Four of these stand a taping machine on a bench, unbolted, and level it; with full reels and cover roll it weighs 56.3 kg, and a hand may lean on it with 100 N. Each one engages an M12 thread through a 10 mm thick strip whose underside is 30 mm above the bench, must be able to raise that strip by 12 mm or lower it by 5 mm, and rests on a rubber ring 4 mm thick, 54 mm outside and 34 mm inside. It is set with a spanner from beside the standing machine, in a dry workshop, and 600 are needed a year.

A round foot with a threaded stem is a lathe part, so it is turned in one piece from free-cutting steel and zinc-plated.

- **Disc:** 60 mm across, it covers the 54 mm rubber ring with 3 mm to spare all round. It thickens in a cone from 1.5 mm at the rim to 9.5 mm at the middle, where the stem brings in the load.
- **Stem:** its end is 48 mm above the disc's underside. With the strip raised 12 mm, the stem still reaches through all 10 mm of thread. The thread starts at 19 mm, which leaves 7 mm for lowering where 5 mm is asked.
- **Spanner flats:** two milled flats, 10 mm across and 7 mm high, lie below the thread. They stay under the strip at every setting, so a spanner always reaches them.

Strength is no issue. Even if one foot took everything, (56.3 kg × 9.81 + 100 N) / 76 mm² of thread core = 9 MPa.

The part in CadQuery (millimetres):

```python
"""Foot. Origin: middle of the disc's underside, 4 mm above the bench; z points up."""

import cadquery as cq

FOOT_D = 60
FOOT_STEM = 12
FOOT_H = 48  # the feet screw in 5 and out 12, which lifts a 330 take-up reel 5 clear of the bench
FOOT_FLATS = 10
FOOT_FLATS_Z = (10.5, 17.5)

r = FOOT_STEM / 2
foot = (
    cq.Workplane("XZ")
    .polyline([
        (0, 0),
        (FOOT_D / 2 - 0.3, 0),
        (FOOT_D / 2, 0.3),
        (FOOT_D / 2, 1.5),
        (13, 9.5),
        (r, 9.5),
        (r, FOOT_H - 1),
        (r - 1, FOOT_H),
        (0, FOOT_H),
    ])
    .close()
    .revolve(360, (0, 0, 0), (0, 1, 0))
)

# spanner flats
flats = (
    cq.Workplane("XY", origin=(0, 0, FOOT_FLATS_Z[0]))
    .pushPoints([(s * (FOOT_FLATS + r) / 2, 0) for s in (-1, 1)])
    .rect(r, 2 * r)
    .extrude(FOOT_FLATS_Z[1] - FOOT_FLATS_Z[0])
)

result = foot.cut(flats)
```
